We have a small extension spring that must be anchored to a winch's sheet-steel frame. Take the centre of the anchoring hole as datum.

The hole is 4 mm across, in a 3 mm wall, 6 mm above the pad the frame stands on. Exactly there the wall begins to curve under into the base, with a 6 mm outside radius. The inside floor is 3 mm below the datum. Nothing may reach below the pad's surface.

The spring ends in a half loop of 1.2 mm wire with 2.8 mm inner radius. It hangs 4.8 mm inside the wall's inner face, on a bar whose centre is 3.4 mm above the datum. It pulls up with 34 to 55 N and swings about 20 degrees in the wall's plane.

The anchor should go in by hand, without tools or fasteners, and stay in when the spring is unhooked. 60,000 a year, outdoors.

One bent wire does this: it threads through the hole and hooks itself on both sides. I use 1.4 mm spring steel, all in one plane, with every bend at 2.1 mm centreline radius so that one tool makes them.

Outside, the tail turns back under the frame's bend and touches it near the tail's end. It ends just above the pad. Inside, the wire climbs to a short level bar 3.4 mm above the hole's centre, where the spring hangs. It then turns down into a 2.8 mm leg, which keeps the loop from sliding off and stops 1.5 mm above the floor.

The spring pulls 4.8 mm from the wall, so 55 N tips the wire about the hole's upper inner edge with about 264 N·mm. The tail, pressing on the frame's bend, holds against this. Friction aside, its force passes 3.6 mm from that edge, so it is about 73 N. The wire is bent hardest outside the wall, where the hook bulges 4.9 mm from the line of that force: about 360 N·mm. On 1.4 mm wire that is some 1340 MPa, which is why it is spring steel and not soft wire. In a 4 mm hole it can rock as the spring swings.

The model, in CadQuery:

```python
"""Spring link. About the centre of the frame's bend; x points into the frame and y up."""

from math import cos, radians, sin
import cadquery as cq


def polar(r, angle):
    return r * cos(radians(angle)), r * sin(radians(angle))


FOOT_R = 6
LINK_WIRE, LINK_BEND, LINK_TAIL_AT, LINK_LEG = 1.4, 2.1, 232, 2.8  # the spring's hook through the wall is a wire of its own
LINK_PATH = [(LINK_LEG, 90 - LINK_TAIL_AT), (0.7, 75), (0.1, -75), (2.3, -90)]  # straights and bends, from its tail under the frame's bend

at, way = polar(FOOT_R + LINK_WIRE / 2, LINK_TAIL_AT), LINK_TAIL_AT - 90
tail = cq.Plane(origin=(*at, 0), xDir=(0, 0, 1), normal=(*polar(1, way), 0))

path = cq.Workplane("XY").moveTo(*at)
for straight, angle in LINK_PATH:
    chord = 2 * LINK_BEND * sin(radians(abs(angle) / 2))
    path = path.polarLine(straight, way).tangentArcPoint(polar(chord, way + angle / 2))
    way += angle
path = path.polarLine(LINK_LEG, way).wire()

result = cq.Workplane(tail).circle(LINK_WIRE / 2).sweep(path)
```
